First gear of a robot vacuum's wheel drive, on the motor's shaft. It must turn a bevel wheel at right angles, 3.5 times slower, for some hundreds of hours with a dab of grease.

Datum: the point where the two axes cross; distances run along the motor's axis.

- Wheel: nylon, 42 straight bevel teeth, module 0.5, 20°, profile shift −0.3. Its rim has a radius of 10.6 mm, and its hub 2.2 mm.
- Motor: knurled 2 mm shaft, from the motor's face at 15 mm to its end at 6 mm. A boss 6.1 mm across stands out to 13.4 mm and must not be rubbed.
- Motor torque 0.7 mN m at 10,500 rpm, 3.7 mN m stalled; 13,000 rpm free.

100,000 a year, pressed on by hand before the motor goes into its gearbox.

A ratio of 3.5 on 42 teeth gives 12. So few teeth would be undercut at their roots, and a profile shift of +0.3 prevents it; it also matches the wheel's −0.3.

The teeth run from 8 to 11 mm from the crossing point, which covers the wheel's rim at 10.6. At their middle the pitch radius is about 2.7 mm, so a stalled motor loads them with 3.7 / 2.7 = 1.4 N. That is little, even for 2 mm of meshing face in plastic. Acetal runs well against nylon and needs hardly any grease.

A plain hub, 4.4 mm across, lengthens the grip on the shaft to 4.9 mm, which is the bore's 5.2 mm less its lead-in. It ends at 13.2 mm, 0.2 short of the motor's boss. The bore is 1.94 mm, a press on the 2 mm shaft, with a lead-in for fitting by hand. The gear is injection moulded and gated on its free end, so the face near the boss stays smooth.

The part in build123d (millimetres):

```python
"""Motor pinion."""

from math import acos, atan, atan2, cos, degrees, hypot, pi, radians, sin, tan
from build123d import *

CORE_DRAFT = 0.6  # degrees, on the hub; the bore is straight
PRESS = 0.06  # interference of pressed plastic
PIN_D = 2
MODULE, PRESSURE_ANGLE, BACKLASH, SHIFT = 0.5, 20, 0.1, 0.3
PINION_TEETH = 12
CROWN_TEETH = 42
HUB_D = 4.4
PINION_Z = (8, 11, 13.2)
LOW = (Align.CENTER, Align.CENTER, Align.MIN)


def polar(r, angle):
    return r * cos(radians(angle)), r * sin(radians(angle))


def pegs(points, d, start, end, mode=Mode.ADD, draft=CORE_DRAFT):
    """Round bosses or holes, d across at the start and narrowing toward the end."""
    radii = d / 2, d / 2 - abs(end - start) * tan(radians(draft))
    with Locations(*[(x, y, min(start, end)) for x, y in points]):
        if draft:
            Cone(*(radii if end > start else radii[::-1]), abs(end - start), align=LOW, mode=mode)
        else:
            Cylinder(d / 2, abs(end - start), align=LOW, mode=mode)


def holes(points, d, start, end):
    pegs(points, d, start, end, Mode.SUBTRACT, 0)


def pressed_bore(mouth, end, d=PIN_D):
    """A bore that grips a shaft, with its lead-in."""
    holes([(0, 0)], d - PRESS, mouth, end)
    pegs([(0, 0)], d + 0.4, mouth, mouth + (0.4 if end > mouth else -0.4), Mode.SUBTRACT, 35)


def flank(teeth, shift, module=MODULE):
    """An involute flank as (radius, half the tooth's angle), from the root to the tip."""
    angle = radians(PRESSURE_ANGLE)
    pitch = module * teeth / 2
    base, root, tip = pitch * cos(angle), pitch - (1.25 - shift) * module, pitch + (1 + shift) * module
    half = (module * (pi / 2 + 2 * shift * tan(angle)) - BACKLASH / 2) / (2 * pitch) + tan(angle) - angle
    start = max(base, root)
    radii = [start + (tip - start) * k / 3 for k in range(4)]
    points = [(r, half - tan(acos(base / r)) + acos(base / r)) for r in radii]
    return [(root, half)] * (root < base - 0.02) + points


def toothed_outline(teeth, side):
    """Teeth all round from one flank of (radius, degrees); a tooth points along +x."""
    rising, falling = [polar(r, -a) for r, a in side], [polar(r, a) for r, a in side]
    with BuildLine() as tooth:
        for points in (rising, falling):
            Spline(*points[-4:])
            if len(points) > 4:
                Line(*points[:2])
        Line(rising[-1], falling[-1])
        Line(falling[0], polar(side[0][0], 360 / teeth - side[0][1]))
    return Face(Wire([edge.rotate(Axis.Z, 360 * k / teeth) for k in range(teeth) for edge in tooth.edges()]))


def bevel_teeth(teeth, mate, shift, front, back, module=MODULE):
    """Straight bevel teeth with the apex at the origin, the back at -z, between two distances from the apex."""
    cone, distance = atan2(teeth, mate), module * hypot(teeth, mate) / 2
    virtual = teeth / cos(cone)
    side = [(cone + atan((r - module * virtual / 2) / distance), degrees(a) / cos(cone)) for r, a in flank(virtual, shift, module)]
    sections = [Pos(0, 0, -z) * toothed_outline(teeth, [(z * tan(slope), a) for slope, a in side]) for z in (front, back)]
    with BuildPart() as gear:
        loft(sections, ruled=True)
        pegs([(0, 0)], module * (teeth + 2 * (1 + shift) * cos(cone)), -back, -front, Mode.INTERSECT, 0)
    return gear.part


front, back, hub = PINION_Z
with BuildPart() as pinion:
    add(bevel_teeth(PINION_TEETH, CROWN_TEETH, SHIFT, front, back))
    pegs([(0, 0)], HUB_D, -back, -hub)
    pressed_bore(-hub, -front)

result = pinion.part
```
